- Job: the soft, moving part of an air-worked gripper. It picks porous parts 1 to 8 mm thick, up to 20 g and 100 °C, holds twice their weight and reaches 8 mm past their top.
- Air: -70 kPa closes it, venting reopens it, up to +80 kPa spreads it. One million cycles.
- Neighbour: a port plug on the same axis, with an air bore. Depths from its outer face:
  - 0 to 1.5 mm: round, 12 mm
  - 1.5 to 8 mm: hexagon, 12 mm across flats, corners turned to 13.5 mm, tapering at 30° to 11.8 mm at the bottom
  - 8 to 9.3 mm: neck, 10 mm
  - 9.3 to 10.5 mm: barb, 11.8 mm
  - 10.5 to 12 mm: nose, tapering at 30°
- The plug must sit airtight and pass 1.5 N m into this part.
- Room: 40 mm from the plug's face, 26 mm across when spread.
- 10,000 a year.

One chamber should drive both jaws, so the part is a cup with a domed floor and two jaws at its rim. Vacuum lifts the floor and swings them shut.

Silicone takes the heat and springs back. It is compression moulded in two halves round a core, which leaves through the stretched throat.

- The floor is 1.2 mm thick and the wall 1.9 mm, so the floor moves first. Over a 15.2 mm chamber, -70 kPa pulls with 12.7 N.
- Jaws 13 mm long, less the dome and web, leave 9.9 mm for the part when vented. The 10 mm gap clears an 8 mm part by 1 mm a side.
- Hollow, toothed faces centre round parts and hold rough ones. Four ribs tie the jaws to the floor.
- The throat is 10.4 mm, 0.7 mm a side under the barb, and seals by its own stretch.
- The hexagon pocket has 0.2 mm a side for adhesive, and a 12.2 mm mouth leaves a lip over the plug's corners.

The model, in CadQuery:

```python
"""Jaw body. The tips stand on z = 0."""

import math
import cadquery as cq

LENGTH = 33
WIDTH = 19
JAW_LENGTH = 13
GAP = 10
SLEEVE_D = 17.2
TOP_R = 0.8
FLARE_FROM, FLARE_TO = 17.5, 22
FLARE_R = 10
RIM_R = 1
DOME_RISE = 3
SEAM_WIDTH, SEAM_PROUD = 0.25, 0.05
CHAMBER_WALL = 1.9  # it hinges easily with the jaws, and stays round to -90 kPa
DOME_WALL = 1.2
CHAMBER_R, THROAT_R = 1, 3
JAW_WIDTH = 5
TIP_R = 2
EDGE_R = 0.4
ROOT_R = 0.4
RELIEF_R = 2.9
RELIEF_WIDTH = 12
WEB_PROUD = 0.1
FACE_R = 10  # hollow gripping faces centre a round part
TEETH = 6
TOOTH_PITCH = 0.9
TOOTH_LAND = 0.4
TOOTH_DEPTH = 0.35
RIB_X = 7.2
RIB_TIP_Z = 7
RIB_THICK = 1.1
RIB_SKEW = 18
RIB_SLOPE = 30
RIB_ROOT_R = 0.3
HEAD_LENGTH = 1.5  # the sleeve's lip snaps over the key's corners here
KEY_FLATS, KEY_CORNERS, KEY_LENGTH = 12, 13.5, 6.5  # the plug's hexagon, with the corners turned round
NECK_LENGTH = 1.3
BARB_D, BARB_LAND = 11.8, 1.2
LEAD_IN, LEAD_ANGLE = 1.5, 30  # the nose is smaller than the throat that it spreads
MOUTH_D = 12.2
GLUE_GAP = 0.2  # a side, round the key
BARB_GRIP = 0.7  # a side, 20% of the wall; at +80 kPa the barb still presses with 0.2 MPa
SEAT_R = 0.3
RIM = (WIDTH / 2, JAW_LENGTH)
FLARE = (WIDTH / 2, FLARE_FROM), (SLEEVE_D / 2, FLARE_TO)
TOP = (SLEEVE_D / 2, LENGTH)
CROWN_Z = JAW_LENGTH - DOME_RISE
DOME_R = ((WIDTH / 2) ** 2 + DOME_RISE**2) / (2 * DOME_RISE)
DOME_CENTRE_Z = CROWN_Z + DOME_R
WEB_R = DOME_R + WEB_PROUD
RELIEF_X = RELIEF_WIDTH / 2 - RELIEF_R
RELIEF_Z = DOME_CENTRE_Z - math.sqrt((WEB_R + RELIEF_R) ** 2 - RELIEF_X**2)
CHAMBER_D = WIDTH - 2 * CHAMBER_WALL
THROAT_D = BARB_D - 2 * BARB_GRIP
KEY_END = HEAD_LENGTH + KEY_LENGTH
BARB_AT = KEY_END + NECK_LENGTH
INSERT_LENGTH = BARB_AT + BARB_LAND + LEAD_IN
LEAD_SLOPE = math.tan(math.radians(LEAD_ANGLE))
KEY_LEAD = (KEY_CORNERS - BARB_D) / 2 / LEAD_SLOPE


def round_corners(sketch, radius, *points):
    """Fillet the corners of a sketch that lie nearest to the given points."""
    for x, y in points:
        corner = cq.selectors.NearestToPointSelector((x, y, 0))
        sketch = sketch.vertices(corner).fillet(radius).reset()
    return sketch


def dome_point(radius, x):
    """The point at x on a dome of the given radius."""
    return (x, DOME_CENTRE_Z - math.sqrt(radius**2 - x**2))


def new_edges(joined, *parts):
    """The edges of a union, on its +y side, that lie on no edge of its parts."""
    old = cq.Compound.makeCompound([edge for part in parts for edge in part.edges().vals()])

    def is_new(edge):
        middle = cq.Vertex.makeVertex(*edge.positionAt(0.5).toTuple())
        return middle.Y > 0 and old.distance(middle) > 1e-3

    return joined.edges().filter(is_new)


def cup_section():
    """Half section of the cup's outside."""
    outline = (
        cq.Workplane()
        .polyline([RIM, *FLARE, TOP, (0, LENGTH), (0, CROWN_Z)])
        .threePointArc(dome_point(DOME_R, WIDTH / 4), RIM)
        .close()
    )
    section = cq.Sketch().face(outline.val())
    section = round_corners(section, TOP_R, TOP)
    section = round_corners(section, FLARE_R, *FLARE)
    return round_corners(section, RIM_R, RIM)


def chamber_section():
    """Half section of the air chamber, the throat and the mouth."""
    inner_r, floor_z = DOME_R - DOME_WALL, LENGTH - KEY_END
    pole = (0, CROWN_Z + DOME_WALL)
    floor = dome_point(inner_r, CHAMBER_D / 2)
    flare = (CHAMBER_D / 2, FLARE_FROM), (THROAT_D / 2, LENGTH - INSERT_LENGTH)
    shoulder = (THROAT_D / 2, floor_z), (MOUTH_D / 2, floor_z)
    outline = (
        cq.Workplane()
        .polyline([floor, *flare, *shoulder, (MOUTH_D / 2, LENGTH), (0, LENGTH), pole])
        .threePointArc(dome_point(inner_r, CHAMBER_D / 4), floor)
        .close()
    )
    section = cq.Sketch().face(outline.val())
    section = round_corners(section, CHAMBER_R, floor)
    section = round_corners(section, THROAT_R, *flare)
    return round_corners(section, SEAT_R, shoulder[0])


def key(gap=0):
    """The insert's hexagon, below its face at z = 0; with a gap all round, the pocket for it."""
    r = KEY_CORNERS / 2 + gap
    across_corners = (KEY_FLATS + 2 * gap) / math.cos(math.pi / 6)
    hexagon = cq.Workplane().polygon(6, across_corners).extrude(-INSERT_LENGTH)
    return (
        cq.Workplane("XZ")
        .polyline([(0, -HEAD_LENGTH), (0, -KEY_END), (BARB_D / 2 + gap, -KEY_END), (r, KEY_LEAD - KEY_END), (r, -HEAD_LENGTH)])
        .close()
        .revolve(360, (0, 0, 0), (0, 1, 0))
        .intersect(hexagon)
    )


def hollow():
    """All that the mould's core forms."""
    room = cq.Workplane("XZ").placeSketch(chamber_section()).revolve(360, (0, 0, 0), (0, 1, 0))
    return room.union(key(GLUE_GAP).translate((0, 0, LENGTH)))


def tooth_cutter():
    """The hollow of one gripping face, with the grooves between its teeth."""
    axis_x = GAP / 2 - math.sqrt(FACE_R**2 - (JAW_WIDTH / 2) ** 2)
    return (
        cq.Workplane("XZ", origin=(axis_x, 0, 0))
        .rect(FACE_R, RELIEF_Z, centered=False)
        .revolve(360, (0, 0, 0), (0, 1, 0))
        .pushPoints([(FACE_R, TOOTH_LAND / 2 + (k + 0.5) * TOOTH_PITCH) for k in range(TEETH - 1)])
        .slot2D(2 * TOOTH_DEPTH, TOOTH_PITCH - TOOTH_LAND)
        .revolve(360, (0, 0, 0), (0, 1, 0))
        .intersect(cq.Workplane().box(LENGTH, 2 * LENGTH, 2 * LENGTH, centered=(False, True, True)))
    )


def jaw_pair():
    """Both jaws and their web; the backs carry on the bulge's cylinder."""
    # The reliefs run tangent into the web, and break out of the gap's sides below their centres
    share = RELIEF_R / (WEB_R + RELIEF_R)
    web_x, web_z = RELIEF_X * (1 - share), RELIEF_Z + (DOME_CENTRE_Z - RELIEF_Z) * share
    side_z = RELIEF_Z - math.sqrt(RELIEF_R**2 - (GAP / 2 - RELIEF_X) ** 2)
    opening = (
        cq.Workplane("XZ")
        .moveTo(GAP / 2, -RELIEF_Z)
        .lineTo(GAP / 2, side_z)
        .threePointArc((RELIEF_WIDTH / 2, RELIEF_Z), (web_x, web_z))
        .threePointArc((0, DOME_CENTRE_Z - WEB_R), (-web_x, web_z))
        .threePointArc((-RELIEF_WIDTH / 2, RELIEF_Z), (-GAP / 2, side_z))
        .lineTo(-GAP / 2, -RELIEF_Z)
        .close()
        .extrude(JAW_WIDTH, both=True)
    )
    jaws = (
        cq.Workplane()
        .circle(WIDTH / 2)
        .extrude((JAW_LENGTH + FLARE_FROM) / 2)
        .faces("<Z")
        .edges()
        .fillet(TIP_R)
        .intersect(cq.Workplane().box(2 * WIDTH, JAW_WIDTH, 2 * LENGTH))
        .cut(opening)
        .faces("|Y")
        .edges()
        .filter(lambda e: e.Center().z < JAW_LENGTH and not math.isclose(abs(e.Center().x), GAP / 2))
        .fillet(EDGE_R)
    )
    cutter = tooth_cutter()
    return jaws.cut(cutter).cut(cutter.rotate((0, 0, 0), (0, 0, 1), 180))


def root_ribs():
    """The +y pair of the four gussets that carry the dome's tilt into the jaws; each leans in toward the middle."""
    skew = math.radians(RIB_SKEW)
    plane = cq.Plane(
        origin=(RIB_X, JAW_WIDTH / 2, RIB_TIP_Z),
        xDir=(-math.sin(skew), math.cos(skew), 0),
        normal=(math.cos(skew), math.sin(skew), 0),
    )
    slope = math.tan(math.radians(RIB_SLOPE))
    sunk, height = -2 * RIB_THICK, JAW_LENGTH - RIB_TIP_Z
    return (
        cq.Workplane(plane)
        .polyline([(sunk * slope, sunk), (height * slope, height), (sunk * slope, height)])
        .close()
        .extrude(RIB_THICK / 2, both=True)
        .edges(cq.selectors.LengthNthSelector(-1))
        .fillet(EDGE_R)
        .mirror("YZ", union=True)
    )


def seam():
    """The parting seam: up each jaw's back, over the cup and across the top rim."""
    half_turn = math.atan((WIDTH - SLEEVE_D) / 2 / (FLARE_TO - FLARE_FROM)) / 2
    flare = [(x + SEAM_PROUD, z + SEAM_PROUD * math.tan(half_turn)) for x, z in FLARE]
    top = (SLEEVE_D / 2 + SEAM_PROUD, LENGTH + SEAM_PROUD)
    inner_x = MOUTH_D / 2 + SEAM_PROUD
    # A plate, sunk in the solid up to the mouth's edge
    outline = (
        cq.Workplane()
        .polyline([(inner_x, TIP_R), (WIDTH / 2 + SEAM_PROUD, TIP_R), *flare, top, (inner_x, LENGTH + SEAM_PROUD)])
        .close()
    )
    section = cq.Sketch().face(outline.val())
    section = round_corners(section, FLARE_R + SEAM_PROUD, flare[0])
    section = round_corners(section, FLARE_R - SEAM_PROUD, flare[1])
    section = round_corners(section, TOP_R + SEAM_PROUD, top)
    ridge = cq.Workplane("XZ").placeSketch(section).extrude(SEAM_WIDTH / 2, both=True)
    return ridge.mirror("YZ", union=True)


def skin():
    """The moulding's outside, before the core hollows it; jaws, web and ribs blend into the dome."""
    cup = cq.Workplane("XZ").placeSketch(cup_section()).revolve(360, (0, 0, 0), (0, 1, 0))
    jaws = jaw_pair()
    solid = new_edges(cup.union(jaws), cup, jaws).fillet(ROOT_R)
    ribs = root_ribs()
    solid = new_edges(solid.union(ribs), solid, ribs).fillet(RIB_ROOT_R)
    # The blended +y half makes both sides
    half_space = cq.Workplane().box(2 * WIDTH, WIDTH, 3 * LENGTH, centered=(True, False, True))
    solid = solid.intersect(half_space).mirror("XZ", union=True)
    return solid.union(seam())


# Drawn as moulded: the throat overlaps the barb, which really swells the sleeve by 0.4 a side where the flare begins
result = skin().cut(hollow())
```
